On each side of a small indoor robot, two suspension arms turn side by side on one pin. One leads forward to a drive wheel, the other back to a caster. This part holds the pin on the chassis. 8,000 are needed a year.

- Stands on a flat steel plate 4.76 mm thick, which may be drilled and is reached from below.
- Pin: 10 mm, level, across the robot, its axis 20.2 mm above the plate.
- Arms: 24 mm wide over their bush flanges, middles 32 mm apart. Each reaches 10.5 mm below the pin's axis and swings 6.7 degrees both ways.
- The drive wheel pushes up with 150 N, 43 mm outboard of the outer arm's middle.
- The pin's direction sets the wheel's direction, and must come back the same after a repair.
- Nothing higher than 35 mm above the pin's axis, where a damper lies.
- Indoors, floor mopped.

Both arms need support on each side, so the part has three legs on a base. That section is the same all along, which suits an extrusion in 6063-T6, sawn 48 mm long. One 10 mm bore through all three legs keeps the pin straight.

The gaps are 24.4 mm, which leaves each arm 0.4 mm of play. The outer legs are 5 mm thick and the shared middle one 7.6 mm. The wheel's offset gives 150 x 0.043 = 6.5 N m. Over 30.7 mm between leg middles that is 210 N, and with half the direct load about 285 N on 5 x 10 mm of bore, or 6 MPa.

The base is 8 mm thick and takes four M6 threads on a 32 x 32 mm pattern. They lie under the arms and are screwed from below. Screws alone would let the fork turn in their clearance, so two 3 mm spring pins, 32 mm apart, fix its direction.

The model, in build123d:

```python
"""Pivot fork."""

import math
from build123d import *

FAR = 400  # length of the pin bore's cutter, well past both outer legs
T = 4.76
FLOOR_Z = 25
FLOOR_TOP = FLOOR_Z + T
PIVOT_Z = 50
ARM_W = 22
EYE_W = 10
PIN_D = 10
FORK_L = 48
FORK_LEG = 5
FORK_BASE = 8
FORK_PITCH = (32, ARM_W + EYE_W)
FORK_PIN = (3, 12)
FORK_GAP = ARM_W + 2.4
FORK_W = FORK_PITCH[1] + FORK_GAP + 2 * FORK_LEG


def peg(at, way, length, d, draft=0.5):
    """A boss, pin or hole from at along way, which widens by its draft."""
    plane, far = Plane(at, z_dir=way), d / 2 + length * math.tan(math.radians(draft))
    return Solid.make_cone(d / 2, far, length, plane) if draft else Solid.make_cylinder(d / 2, length, plane)


def bores(points, d, first, last):
    """Upright holes."""
    return [peg((x, y, first), (0, 0, 1), last - first, d, 0) for x, y in points]


def grid(middle, pitch):
    return [(middle[0] + i * pitch[0] / 2, middle[1] + j * pitch[1] / 2) for i in (-1, 1) for j in (-1, 1)]


def pair(pitch):
    return [(0, -pitch / 2), (0, pitch / 2)]


def fork_section():
    """Three legs, with an arm in each gap."""
    top, outer = PIVOT_Z - FLOOR_TOP + 13, FORK_W / 2
    near, far = (FORK_PITCH[1] - FORK_GAP) / 2, outer - FORK_LEG
    right = [(outer - 0.6, 0), (outer, 0.6), (outer, top - 0.6), (outer - 0.6, top), (far + 1, top), (far, top - 1), (far, FORK_BASE + 1.5), (far - 1.5, FORK_BASE),
             (near + 1.5, FORK_BASE), (near, FORK_BASE + 1.5), (near, top - 1), (near - 1, top)]
    return [*right, *((-y, z) for y, z in right[::-1])]


with BuildPart() as fork:
    with BuildSketch(Plane.YZ):
        Polygon(*fork_section(), align=None)
    extrude(amount=FORK_L / 2, both=True)
    add(peg((0, -FAR / 2, PIVOT_Z - FLOOR_TOP), (0, 1, 0), FAR, PIN_D, 0), mode=Mode.SUBTRACT)
    for points, d in ((grid((0, 0), FORK_PITCH), 6), (pair(FORK_PITCH[1]), FORK_PIN[0])):  # four screws hold it down, two pins set the wheel's direction
        add(bores(points, d, 0, FORK_BASE), mode=Mode.SUBTRACT)

result = fork.part
```
